Each leg of a spraying drone ends at the top in a short socket tube. This part joins that socket to the underside of the frame's lower plate.

- Socket: 6061 tube, 27 mm outside and 22.1 mm inside, leaning 41.6° from the vertical. It is cut level at the top, to be joined permanently to this part.
- Frame plate: 2.5 mm thick carbon laminate, drilled to suit, for M5 button-head screws (9.5 mm heads) put in from above.
- Over the joint runs an arm 50 mm wide, 4 mm above the plate. Seen from above, its centre line passes 4 mm beside the socket's centre at the joint, and lies 14.5° off the leg's own heading. A key must reach the screws beside it. The frame's upper plate covers all this, 58 mm above the lower one.
- Load: 157 N standing and 470 N in a hard landing. In flight the full tank and the battery hang on braces between the legs, and pull each joint down with about 110 N, or 220 N at full thrust.
- Mud, spray and washing.
- 800 a year.

The leaning socket, cut level, leaves an oval footprint of 27 × 36 mm. A flat plate with a 44 mm disc at its middle takes this and keeps about 4 mm beyond the long ends for the weld. The plate is 6061 like the socket, so the two weld well. It is 5 mm thick and spreads the landing load over the thin laminate. In flight the two screws hold the pull: 110 N each, 23.5 mm from the socket's side, bends a 22 × 5 mm end to 28 MPa, where 6061 beside a weld still bears about 100 MPa.

The screws can't sit under the arm. Two 22 mm wide ends reach out square to the leg's heading, with 5.5 mm holes 37 mm from the centre. Allowing for the 14.5° and the 4 mm, the screws stand 32 and 40 mm from the arm's centre line. The nearer head then clears the arm's side by about 2 mm. A straight key goes down before the upper plate is on; after that, the short end of a 3 mm L-key does, put in from the side.

The outline is flat, so a laser cuts it complete, with 15 mm radii where the ends join the disc and a 20 mm hole in the middle. It is anodised after welding.

The model, in CadQuery:

```python
"""Leg foot."""

import cadquery as cq

CLEAR = {3: 3.4, 4: 4.5, 5: 5.5, 6: 6.6}
LEG_D = 22
FOOT_T, FOOT_D, FOOT_W, FOOT_BOLTS = 5, 44, 22, [(37, 0), (-37, 0)]  # the bolts stand beside the inner arm, where a key reaches them

foot = (
    cq.Workplane("XY")
    .slot2D(2 * FOOT_BOLTS[0][0] + FOOT_W, FOOT_W)
    .extrude(FOOT_T)
    .union(cq.Workplane("XY").circle(FOOT_D / 2).extrude(FOOT_T))
)
foot = (
    foot.edges("|Z")
    .edges(cq.selectors.BoxSelector((-FOOT_D / 2, -FOOT_D / 2, 0), (FOOT_D / 2, FOOT_D / 2, FOOT_T)))
    .fillet(15)
)
foot = foot.cut(cq.Workplane("XY").pushPoints(FOOT_BOLTS).circle(CLEAR[5] / 2).extrude(FOOT_T))
foot = foot.cut(cq.Workplane("XY").circle((LEG_D - 2) / 2).extrude(FOOT_T))

result = foot
```
